Students often need the computer of a field rover on the bench, and the boards beneath it within reach. Both call for a carrier that lifts out through the roof with the computer on it.

Datum: the middle of the four M3 screws that hold the carrier, at 62 mm to each side and 24 mm to front and rear.

- It rests on two side ledges, which begin 56 mm from the centre and run 30 mm to front and rear.
- The roof opening is 144 mm wide and reaches from 48 mm ahead of the datum to 90 mm behind it. Screw bosses narrow it to 126 mm near its corners, beyond 38.5 mm ahead and 67 mm behind. Free height above the ledges is 50 mm.
- Computer: 50 g, 85 x 56 mm, 17 high, four 2.7 mm holes on 58 x 49, their middle 10 mm from the board's, away from the USB sockets. USB plugs enter at one short end, where the sockets stand out 2 mm, and need 30 mm.
- Radio: 10 g, 52 x 26 mm, two 2.7 mm holes 44 apart.
- Solder joints under both boards need air.
- The closed housing gets warm in the sun. One a year.

The boards weigh about 60 g, so this is a question of layout, not strength. A flat plate with bosses prints without supports. I use ASA, which keeps its shape in a housing heated by the sun better than PLA does.

The plate is 136 x 102 x 3 mm. It passes the opening with 4 mm to spare on each side, is short enough to go between the corner bosses, and overlaps each ledge by 12 mm. It reaches further to the rear than to the front, because the radio lies behind the computer, with about 12 mm between the boards.

The computer sits off centre, so that some 35 mm of plate is left beyond its USB sockets for the plugs.

Six bosses, 7 mm high, lift the boards clear. Each has a 1.8 mm pilot hole for a 2.2 mm tapping screw, the size that passes the boards' holes. The pilots stop 1.5 mm above the underside. Four 3.4 mm holes take the M3 screws from above.

CAD program (build123d, mm):

```python
"""Computer tray. Lifts out through the roof opening, and lays the boards beneath it open.

The front is -y. The origin lies 94 mm behind the middle of the four M3 screws, on the plate's underside.
"""

from build123d import *

PILOT, FINE_PILOT = 2.3, 1.8  # for tapping screws 2.9 and 2.2
BOSS_H = 7  # under every board and module
TRAY = (136, 102, 3)
TRAY_Y = -79
TRAY_SCREWS = [(x, y) for x in (-62, 62) for y in (-118, -70)]
COMPUTER_AT, COMPUTER_HOLES, RADIO_AT, RADIO_HOLES = (-22, -98), (58, 49), (-15, -45), 44
CUT = Mode.SUBTRACT


def bosses(spots, d, ends, axis="Z", mode=Mode.ADD):
    """Cylinders along an axis; a spot gives the two other coordinates, in the order x, y, z."""
    middle = sum(ends) / 2
    centres = [{"X": (middle, a, b), "Y": (a, middle, b), "Z": (a, b, middle)}[axis] for a, b in spots]
    with Locations(*centres):
        Cylinder(d / 2, abs(ends[1] - ends[0]), rotation={"X": (0, 90, 0), "Y": (90, 0, 0), "Z": (0, 0, 0)}[axis], mode=mode)


def holes(spots, d, ends, axis="Z"):
    bosses(spots, d, ends, axis, CUT)


def both(size):
    return -size / 2, size / 2


def grid(centre, across, along=0):
    """The corners of a rectangle, or the ends of a line."""
    return sorted({(centre[0] + x, centre[1] + y) for x in both(across) for y in both(along)})


def screw_bosses(spots, floor, pilot=PILOT):
    """Bosses for tapping screws, on a floor whose top is given."""
    bosses(spots, 7, (floor, floor + BOSS_H))
    holes(spots, pilot, (floor - 1.5, floor + BOSS_H))


TRAY_MODULE_SCREWS = grid(COMPUTER_AT, *COMPUTER_HOLES) + grid(RADIO_AT, RADIO_HOLES)

with BuildPart() as tray:
    with BuildSketch():
        with Locations((0, TRAY_Y)):
            RectangleRounded(TRAY[0], TRAY[1], 4)
    extrude(amount=TRAY[2])
    screw_bosses(TRAY_MODULE_SCREWS, TRAY[2], FINE_PILOT)
    holes(TRAY_SCREWS, 3.4, (0, TRAY[2]))

result = tray.part
```
